Between a motor coil and the steel end of its stator tooth sits this insulator, one at each end of twelve teeth: 2.4 million a year. Take the stack's end face as zero and measure radii from the motor's axis. The tooth is 5 mm wide from 19.1 to 24.6 mm and spreads to a tip at the rotor, which is 34.8 mm across. A 1.2 mm hole lies at radius 25.6, and the next tooth's sector begins at 15° to each side.

Slot liners 0.31 mm thick run 2.3 mm past the stack along both flanks. The coil is 47 tight turns of 0.475 mm wire at mains voltage, at up to about 145 °C. At the rear end, two 0.8 mm terminal pins stand at radius 25.85, 7.5° to each side, and a connection board rests 6.1 mm above the stack. At the front end the room is 54.6 mm across and 6.5 mm deep.

Wire tension, mains voltage and 145 °C call for a stiff, heat-resistant insulator, so it is injection moulded in PPS-GF40. One shape serves both ends of the stack; only the rear ones receive pins.

The saddle has the tooth's 5 mm width, so the liners run on flat along its sides. It is 3.1 mm high: 2.3 mm for the liner's lap and a 0.8 mm radius over which the wire bends. Lap and film thickness give 2.3 + 0.31 = 2.6 mm of creepage from wire to core.

A cheek 5.6 mm high keeps the coil off the rotor. The outer wall is 5.1 mm high and ends at a diameter of 54 mm, and neighbouring walls stay 0.6 mm apart. A post 1 mm high on the wall carries the board at 6.1 mm and leaves room to wrap the wire round the pins. The pins press into holes 2.9 mm deep. A tapered 1 mm peg locates the piece until the wire traps it. The mould parts at the face on the tooth.

CAD program (CadQuery, mm):

```python
"""End insulator. It lies on the end of the tooth on +x at z = 0, and has the tooth's outline, so that the liners run on past the stack."""

import math
import cadquery as cq

STATOR_BORE = 35.6
TEETH, TOOTH_W, TOOTH_ROOT = 12, 5, 24.6
TOOTH_NECK = 19.1
TIP_T = 0.7
SLOT_MOUTH = 2.2
SLOT_ANGLE = 360 / TEETH
PEG_CIRCLE_R = 25.6
PEG_D = 1
PEG_L = 1.4
LINER_LAP = 2.3
SADDLE_R = 0.8
SADDLE_H = LINER_LAP + SADDLE_R
INSULATOR_D, INSULATOR_H, INSULATOR_GAP, POST_W = 54, 5.1, 0.6, 3.2
CHEEK_AT, CHEEK_W, CHEEK_H = 17.9, 6.2, 5.6
TERMINAL_R = 25.85
TERMINAL_D = 0.8
TERMINAL_DEPTH, WRAP_H = 2.9, 1
MOULD_DRAFT = 1
GRIP = 0.01  # on the plain shanks of the terminal pins; their knurls bite 0.1 a side more


def level(z):
    return cq.Workplane("XY", origin=(0, 0, z))


def slope(angle):
    return math.tan(math.radians(angle))


def polar(r, angle):
    return (r * math.cos(math.radians(angle)), r * math.sin(math.radians(angle)))


def terminals():
    """Two pins to a tooth, evenly spaced."""
    return [polar(TERMINAL_R, SLOT_ANGLE * (k / 2 - 0.25)) for k in range(2 * TEETH)]


def slot_flank():
    """Half a slot beside the tooth on +x: tip corner, neck, root, and the middle of the slot's back."""
    tip_r = STATOR_BORE / 2 + TIP_T
    tip = polar(tip_r, SLOT_ANGLE / 2 - math.degrees(math.asin(SLOT_MOUTH / 2 / tip_r)))
    return [tip, (TOOTH_NECK, TOOTH_W / 2), (TOOTH_ROOT, TOOTH_W / 2), (TOOTH_ROOT, TOOTH_ROOT * slope(SLOT_ANGLE / 2))]


def beside_joint(x, gap):
    """The y at x that lies so far from the middle of the slot beside the tooth on +x."""
    return x * slope(SLOT_ANGLE / 2) - gap / math.cos(math.radians(SLOT_ANGLE / 2))


tip, neck, _, _ = slot_flank()
cheek_x = neck[0] + (tip[0] - neck[0]) * (CHEEK_W / 2 - neck[1]) / (tip[1] - neck[1])
cheek = [(CHEEK_AT, CHEEK_W / 2), (cheek_x, CHEEK_W / 2), neck]
wall_y = beside_joint(TOOTH_ROOT, INSULATOR_GAP / 2)
rim_x, rim_y = polar(INSULATOR_D / 2, SLOT_ANGLE / 2 - math.degrees(math.asin(INSULATOR_GAP / INSULATOR_D)))

saddle = (
    cq.Workplane("XY", origin=(CHEEK_AT + 0.5, 0, 0))
    .box(TOOTH_ROOT - CHEEK_AT, TOOTH_W, SADDLE_H, centered=(False, True, False))
    .edges("|X and >Z")
    .fillet(SADDLE_R)
)
# the cheek that keeps the coil off the rotor
rotor_cheek = (
    level(0)
    .polyline([(x, -y) for x, y in cheek] + cheek[::-1])
    .close()
    .extrude(CHEEK_H, taper=MOULD_DRAFT / 2)
)
# the wall on the yoke, with a post for the connection board
wall = (
    level(0)
    .moveTo(TOOTH_ROOT, -wall_y)
    .lineTo(rim_x, -rim_y)
    .threePointArc((INSULATOR_D / 2, 0), (rim_x, rim_y))
    .lineTo(TOOTH_ROOT, wall_y)
    .close()
    .extrude(INSULATOR_H, taper=MOULD_DRAFT / 2)
)
post = (
    level(INSULATOR_H)
    .center(TERMINAL_R, 0)
    .rect(POST_W / 2, POST_W)
    .extrude(WRAP_H, taper=MOULD_DRAFT)
)
peg = cq.Workplane(
    obj=cq.Solid.makeCone(
        PEG_D / 2, PEG_D / 2 - 0.1, PEG_L, pnt=cq.Vector(PEG_CIRCLE_R, 0, 0), dir=cq.Vector(0, 0, -1)
    )
)
pin_holes = (
    level(INSULATOR_H - TERMINAL_DEPTH)
    .pushPoints(terminals()[:2])
    .circle((TERMINAL_D - GRIP) / 2)
    .extrude(TERMINAL_DEPTH)
)

result = saddle.union(rotor_cheek).union(wall).union(post).union(peg).cut(pin_holes)
```
